Body of a cart's electrical box, open to the rear. Across from the cart's middle, seen from behind; up from the floor.

- Room: 925 each side, 50 to 400 up, 210 deep. Inside depth at least 160.
- Hung by M8 screws at -600 and 880, up 150 and 340.
- Device plate on M5 screws at -445 and 660, up 150 and 340.
- Cable glands in the back wall, up 105: M25 at 48 and 150; M20 at 305 and 345 each side; M16 at -205, 205 and 600. Up 366: M20 at 535 each side.
- The span from -630 to 910 is needed for devices.
- A gasketed lid and a control panel, meeting at 610, close the opening with M5 screws that are often undone.
- Ends are closed by welded plates. Dust and splashes.
- 40 a year.

A long box with closed ends comes most simply from one folded sheet. I fold 3 mm S235 into a C, 1,540 long, 330 high and 178 deep. Four right-angle bends make it, and the two 30 mm lips face the rear. Inside, 172 mm remain between back and lips, and the top stays 5 mm under the frame.

The lips give lid and panel a flat seat for their gaskets. Threads in 3 mm sheet would wear out with frequent opening, so twenty 6.4 mm holes take clinch nuts for M5. Along the lid they are 195 mm apart, to keep the foam pressed.

All glands and fixing screws pass through the back wall. Its gland holes are 0.4 mm over their threads, so the seals sit close. The lid therefore comes off without touching a cable.

The model, in FreeCAD:

```python
"""Box shell. X runs rearward from the back wall's outer face and Y up from the floor.
Z runs to the left, as seen from behind, from the box's middle, which lies at 140 across."""

import FreeCAD as App
import Part
from FreeCAD import Vector

X = Vector(1, 0, 0)
SIDES = (-1, 1)


def grid(xs, ys):
    return [(x, y) for x in xs for y in ys]


def both(size):
    return -size, size


BOX_FROM = -630
BOX_TO = 910
BOX_LOW = 65
BOX_HIGH = 395
BOX_DEPTH = 178
BOX_T = 3
BOX_LIP = 30
HANGERS = (-600, 880)
HANGER_SCREW_Z = (150, 340)
BOX_MID, BOX_L = (BOX_FROM + BOX_TO) / 2, BOX_TO - BOX_FROM
MOUNTING_SCREWS = grid((-445, 660), (150, 340))
LIP_ROWS = (BOX_LOW + 19, BOX_HIGH - 19)
LIP_SCREWS = grid((*range(-600, 600, 195), 635, 760, 885), LIP_ROWS)
GLAND_Z = 105
STEER_GLAND_X = 535
STEER_GLAND_Z = 366
CONTROLLER_A = 325
MOTOR_HALF = 20
FUSE_A = 150
MINUS_A = 48
BATTERY_GLANDS, MOTOR_GLANDS, SIGNAL_GLANDS = [FUSE_A, MINUS_A], [-side * (CONTROLLER_A + a) for side in SIDES for a in both(MOTOR_HALF)], [205, -205, 600]
CLEAR = {3: 3.2, 5: 5.5, 6: 6.6, 8: 9, 10: 11, 12: 13.5, 16: 17.5, 20: 22}
CLINCH_HOLE = 6.4


def rounded_box(inset, radius):
    """The box's full length, inset from its outer faces, with its four long edges rounded."""
    box = Part.makeBox(BOX_DEPTH - 2 * inset, BOX_HIGH - BOX_LOW - 2 * inset, BOX_L,
                       Vector(inset, BOX_LOW + inset, -BOX_L / 2))
    return box.makeFillet(radius, [e for e in box.Edges if abs(e.Length - BOX_L) < 1e-6])


# The sheet is bent with an inside radius of its own thickness
mouth = Part.makeBox(BOX_DEPTH, BOX_HIGH - BOX_LOW - 2 * BOX_LIP, BOX_L,
                     Vector(BOX_DEPTH / 2, BOX_LOW + BOX_LIP, -BOX_L / 2))
shell = rounded_box(0, 2 * BOX_T).cut(rounded_box(BOX_T, BOX_T)).cut(mouth)

holes = []
for depth, diameter, places in ((0, 25.4, grid(BATTERY_GLANDS, [GLAND_Z])), (0, 16.4, grid(SIGNAL_GLANDS, [GLAND_Z])),
                                (0, 20.4, grid(MOTOR_GLANDS, [GLAND_Z]) + grid(both(STEER_GLAND_X), [STEER_GLAND_Z])),
                                (0, CLEAR[8], grid(HANGERS, HANGER_SCREW_Z)), (0, CLEAR[5], MOUNTING_SCREWS), (BOX_DEPTH, CLINCH_HOLE, LIP_SCREWS)):
    for across, up in places:
        holes.append(Part.makeCylinder(diameter / 2, 4 * BOX_T, Vector(depth - 2 * BOX_T, up, BOX_MID - across), X))

result = shell.cut(holes).removeSplitter()
Part.show(result)
```
